At the end of a robot's full turn, a 45 mm steel dog on the turning part meets this stop, which must itself slide 72 mm each way along a track in the fixed deck. The track is 64.5 mm wide, 284 mm long and 22 mm deep, with corners of 12 mm radius, a bolted cover 20 mm thick closes its rim on both sides and leaves a slot of 47 × 209 mm for the stop, and the dog's centre passes 102 mm above the deck. A rubber sleeve of 44 mm bore, 100 mm long, is pushed over the stop. The drive at its peak presses with 22 kN; on a fast overrun the stop should bend before the dog does, at about 100 kN, and be replaced. It stands in the rain, and 40 are needed a year.

The stop must survive 22 kN and give way well before 100 kN, so the post's diameter is the fuse. At 45 mm its section modulus is 8,950 mm³, and 22 kN at 102 mm gives 251 MPa. The foot needs 150 mm bar, which in normalised C45 yields at 275 MPa or a little more. The post then starts to yield at 24 kN, a tenth above the drive's peak, and bends through from about 41 kN, well before the dog.

Post and foot are one piece, turned from bar, so no joint sits where the bending is greatest. The turned disc is then milled to a shoe of 64 × 140 mm. Its length lies along the push, where it resists tipping, and 284 − 140 leaves the 144 mm of travel. The shoe is 21.7 mm thick and slides with 0.3 mm of play under the cover.

The whole is 150 mm high, so the post reaches just past the dog's upper edge. The sleeve stretches 1 mm to grip it. Black zinc flake protects it outdoors.

CAD program (build123d, mm):

```python
"""Stop pin. z = 0 is the shoe's underside, on the track's floor 22 below the deck; y runs along the track."""

import math
from collections import namedtuple
from build123d import *

def block_of(x0, x1, y0, y1, r=0):
    """The corners (x, y, radius) of a rectangle."""
    return [(x0, y0, r), (x1, y0, r), (x1, y1, r), (x0, y1, r)]


def square_of(w, h, r=0):
    return block_of(-w / 2, w / 2, -h / 2, h / 2, r)


STOP_SHOE = (64, 140, 12)
STOP_POST = 45
STOP_SINK = 22


def outline(corners, inset=0.0):
    """A face through corners (x, y) or (x, y, radius), its edge moved inward by inset."""
    points = [Vector(c[0], c[1]) for c in corners]
    hand = math.copysign(1, sum(p.cross(q).Z for p, q in zip(points, points[1:] + points[:1])))
    bends = []
    for k, corner in enumerate(corners):
        a, b = (points[k] - points[k - 1]).normalized(), (points[(k + 1) % len(points)] - points[k]).normalized()
        turn = hand * math.atan2(a.cross(b).Z, a.dot(b))
        tip = points[k] + Vector(0, 0, hand).cross(a + b) * (inset / (1 + a.dot(b)))
        r = max(corner[2] - inset * math.copysign(1, turn), 1) if len(corner) > 2 and corner[2] else 0
        leg = r * math.tan(abs(turn) / 2)
        bends.append((tip - a * leg, tip + (b - a).normalized() * (r / math.cos(turn / 2) - r) if r else None, tip + b * leg))
    edges = []
    for (start, middle, end), following in zip(bends, bends[1:] + bends[:1]):
        if middle is not None:
            edges.append(Edge.make_three_point_arc(start, middle, end))
        if (following[0] - end).length > 1e-6:
            edges.append(Edge.make_line(end, following[0]))
    face = Face(Wire(edges))
    return face if face.normal_at().Z > 0 else -face


Turned = namedtuple("Turned", "start outside inside edge taper", defaults=((), 0.5, 1))


def contour(piece, inside=False):
    """The line (r, z) of a turned piece's outside or bore, with a chamfer on each edge that stands out."""
    steps, way = (piece.inside or [(0, piece.outside[-1][1])], -1) if inside else (piece.outside, 1)
    line, z = [], piece.start
    for k, (d, end, *given) in enumerate(steps):
        for other, at, inward in ((k - 1, z, 1), (k + 1, end, -1)):
            outer_end = not 0 <= other < len(steps)
            drop = 99 if outer_end else way * (d - steps[other][0]) / 2
            c = min(given[0] if given and (outer_end or not given[0]) else piece.edge, drop) if d and drop > 0.3 else 0
            run = c * (piece.taper if given and outer_end and not inside else 1)
            line += [(d / 2 - way * c, at), (d / 2, at + inward * run)][::inward] if c else [(d / 2, at)]
        z = end
    return [p for p, before in zip(line, [None] + line) if p != before]


def section_of(piece):
    """The half section of a turned piece, to be revolved about z."""
    return outline(contour(piece) + contour(piece, True)[::-1]).moved(Rot(90, 0, 0))


STOP_PIN = Turned(0, [(STOP_SHOE[1] + 8, STOP_SINK - 0.3, 0), (STOP_POST, 150)], edge=1)

with BuildPart() as pin:
    revolve(section_of(STOP_PIN), Axis.Z)
    extrude(outline(square_of(*STOP_SHOE)), STOP_PIN.outside[-1][1], mode=Mode.INTERSECT)

result = pin.part
```
